A round plastic wafer carrier sits deep in a pressure chamber and needs a handle that folds away. Heights are from the carrier's underside, radii from its axis. Two 2 mm eyes lie opposite each other at height 24.5, through a wall from radius 75.7 to 79. A ledge at height 23 runs from that wall out to radius 81.5, and the carrier's rim is at 27. The chamber wall is at radius 82.55, the carrier can shift 1 mm sideways, and the closed lid is at 32. Wafers lift straight out inside radius 75.7, so the folded handle must keep out of their way, yet a gloved finger must find it. It lifts about 5 N and meets isopropanol, ethanol and CO2 at 103 bar. We make 40 machines a year, with one handle each.

The free ring between carrier and chamber is only 3.5 mm wide, so the handle is wire: 1.6 mm, bent to a half circle of radius 80.5. Folded, it fills radii 79.7 to 81.3, and stays off the chamber wall even when the carrier has shifted 1 mm.

Both ends turn inward as pins to radius 76. They sit 3 mm deep in the eyes and stop 0.3 short of the wafers' pocket. To fit it, the bow is sprung open by those 3 mm a side, which drawn wire allows. Nickel alloy C-22 stands the solvents and needs no coating that could flake onto wafers.

A plain bow would lie below the rim, where a glove can't catch it. In the middle the wire therefore rises 6 mm in a small arch of radius 10. The folded bow hangs loose in the eyes and sinks 0.7 mm from eye height onto the ledge. The arch's underside is then 2 mm above the carrier's rim, and its top, at 30.6, stays 1.4 under the lid.

The model, in build123d:

```python
"""Holder bail. Sprung into the holder's eyes, about the middle between them. Folded down, it lies outside the wafers, and its finger tab stands above the rim."""

import math
from build123d import *

BAIL_WIRE = 1.6
BAIL_R = 80.5
BAIL_BEND = 2
BAIL_TIP = 76
TAB_R = 10
TAB_SLOPE = 60
BAIL_LEAN = math.degrees(math.asin(BAIL_BEND / (BAIL_R - BAIL_BEND)))  # from a pivot to where the bow begins
BAIL_KNEE = (BAIL_R - BAIL_BEND) * math.cos(math.radians(BAIL_LEAN))
TAB_LEAN = math.degrees(math.asin((TAB_R + BAIL_BEND) * math.sin(math.radians(TAB_SLOPE)) / (BAIL_R - BAIL_BEND)))  # from the bow's middle to where the tab begins
HALF_BOW = 90 - BAIL_LEAN - TAB_LEAN
BAIL_BENDS = [(0, BAIL_BEND, 90 + BAIL_LEAN), (0, BAIL_R, HALF_BOW), (0, BAIL_BEND, TAB_LEAN),  # the wire's twist before each bend, its radius and angle
              (90, BAIL_BEND, TAB_SLOPE), (180, TAB_R, 2 * TAB_SLOPE), (180, BAIL_BEND, TAB_SLOPE),
              (-90, BAIL_BEND, TAB_LEAN), (0, BAIL_R, HALF_BOW), (0, BAIL_BEND, 90 + BAIL_LEAN)]

with BuildPart() as bail:
    with BuildLine() as path:
        at = Pos(BAIL_KNEE, 0)
        Line((BAIL_TIP, 0), at.position)
        for twist, r, angle in BAIL_BENDS:
            start, middle, at = (at * Rot(twist, 0, 0) * Pos(0, r) * Rot(0, 0, share * angle) * Pos(0, -r) for share in (0, 0.5, 1))
            ThreePointArc(start.position, middle.position, at.position)
        Line(at.position, (-BAIL_TIP, 0))
    with BuildSketch(Plane.YZ.offset(BAIL_TIP)):
        Circle(BAIL_WIRE / 2)
    sweep(path=path.line)

result = bail.part
```
